In a conveyor roller's two-stage planetary gearbox, this part collects the torque of the first three planets and drives the second three. Zero is the first planets' end face; the output side is positive.

- First planets: 8 mm wide, on hardened pins 4 mm across and 16 mm long, 120° apart at 10.725 mm radius.
- Second planets: 19 teeth, module 0.55, 25° pressure angle, same orbit, from 10.3 to 20.3 mm. They need a sun of 20 teeth, thinned by 0.04 mm for backlash.
- A thrust washer, 17 × 24 × 1.5 mm, must stay centred just before them, its far face at 10.15 mm.
- The output shaft's pilot, 4.95 mm across, supports this part from 6.45 mm on. A washer closes the space at 20.45 mm.
- The fixed ring's tooth tips leave 30.96 mm.

It turns at 770 rpm and carries up to 0.94 N m both ways, in grease. 100,000 a year.

Carrier and second sun turn together, so they are one piece. That saves a joint in a space only 20 mm long. The shape has a disc and a toothed stem, which can be pressed and sintered without cutting teeth.

The disc is 30.4 mm across, about 0.28 mm clear of the ring's tips, and leaves 2.5 mm of metal outside each pin. Its 8.5 mm thickness grips the pins over twice their diameter. Each pin carries 940 / (3 × 10.725) = 29 N. The holes are reamed to 3.995 mm for a light press fit.

The sun's teeth run to the end of the stem and are hardened, since each mesh takes 940 / (3 × 5.5) = 57 N. The 5 mm bore is honed to run on the pilot and leaves 2.3 mm under the tooth roots.

A spigot 16.5 mm across centres the thrust washer. It is 1.2 mm high, 0.3 mm less than the washer, so the second planets rub on the washer and never on the spigot.

The model, in FreeCAD:

```python
"""Sun carrier, output side up. Its z = 0 is the disc's near face, END_PLAY (0.15 mm) past the first planets' end face."""

from math import acos, cos, pi, radians, sin, tan

import FreeCAD as App
import Part
from FreeCAD import Vector

PLAY = 0.3
EDGE = 0.5
PIN_D = 4
FIRST_PIN_L = 16
PIN_SEAT = PIN_D - 0.005
THRUST_BORE = 17
THRUST_T = 1.5
STATOR_AT = 77
STACK = 50
FRONT_L = 16
MODULE, PRESSURE_ANGLE, SUN, PLANET, PLANETS, BACKLASH = 0.55, 25, 20, 19, 3, 0.08
ORBIT = MODULE * (SUN + PLANET) / 2
PIN_HOLES = [(ORBIT * cos(2 * pi * i / PLANETS), ORBIT * sin(2 * pi * i / PLANETS)) for i in range(PLANETS)]
FIRST_W, SECOND_W, END_PLAY = 8, 10, 0.15
PIN_SHORT = 0.5  # pressed flush with a carrier's back, the pins end inside their planets
CARRIER_T = FIRST_PIN_L - FIRST_W + PIN_SHORT
CARRIER_D = 30.4
SPIGOT_D = THRUST_BORE - EDGE
SPIGOT_H = THRUST_T - PLAY
PILOT_D = 5
RING_AT = STATOR_AT + STACK + FRONT_L
FIRST_AT = RING_AT + THRUST_T + END_PLAY
CARRIER_AT = FIRST_AT + FIRST_W + END_PLAY
SECOND_AT = CARRIER_AT + CARRIER_T + THRUST_T + END_PLAY
OUTPUT_AT = SECOND_AT + SECOND_W + END_PLAY
SUN_CARRIER_L = OUTPUT_AT - END_PLAY - CARRIER_AT


def polar(radius, angle):
    return Vector(radius * cos(angle), radius * sin(angle), 0)


def spline(points):
    curve = Part.BSplineCurve()
    curve.interpolate(points)
    return curve.toShape()


def involute(module, teeth, root, tip, thicker, z=0):
    """Teeth between two radii, the first on +x."""
    pitch, pressure = module * teeth / 2, radians(PRESSURE_ANGLE)
    foot = root + module / 5
    flank = []
    for radius in (foot + (tip - foot) * step / 5 for step in range(6)):
        roll = acos(min(1, pitch * cos(pressure) / radius))
        flank.append((radius, (pi * module / 2 + thicker) / (2 * pitch) + tan(pressure) - pressure - tan(roll) + roll))
    rise = [polar(radius, -half) for radius, half in flank]
    fall = [polar(radius, half) for radius, half in reversed(flank)]
    tooth = [
        spline(rise),
        Part.Arc(rise[-1], Vector(tip, 0, 0), fall[0]).toShape(),
        spline(fall),
        Part.Arc(fall[-1], polar(root, pi / teeth), polar(foot, 2 * pi / teeth - flank[0][1])).toShape(),
    ]
    edges = [edge.rotated(Vector(0, 0, 0), Vector(0, 0, 1), 360 * i / teeth) for i in range(teeth) for edge in tooth]
    return Part.Face(Part.Wire(edges)).translated(Vector(0, 0, z))


def gear(teeth, z=0):
    return involute(MODULE, teeth, MODULE * (teeth / 2 - 1.25), MODULE * (teeth / 2 + 1), -BACKLASH / 2, z)


carrier = Part.makeCylinder(CARRIER_D / 2, CARRIER_T)
spigot = Part.makeCone(SPIGOT_D / 2, SPIGOT_D / 2 - 0.15, SPIGOT_H, Vector(0, 0, CARRIER_T))
sun = gear(SUN, CARRIER_T).extrude(Vector(0, 0, SUN_CARRIER_L - CARRIER_T))
carrier = carrier.fuse(spigot).fuse(sun).removeSplitter()

holes = [Part.makeCylinder(PILOT_D / 2, SUN_CARRIER_L)]
holes += [Part.makeCylinder(PIN_SEAT / 2, SUN_CARRIER_L, Vector(x, y, 0)) for x, y in PIN_HOLES]
carrier = carrier.cut(holes)

result = carrier
Part.show(result)
```
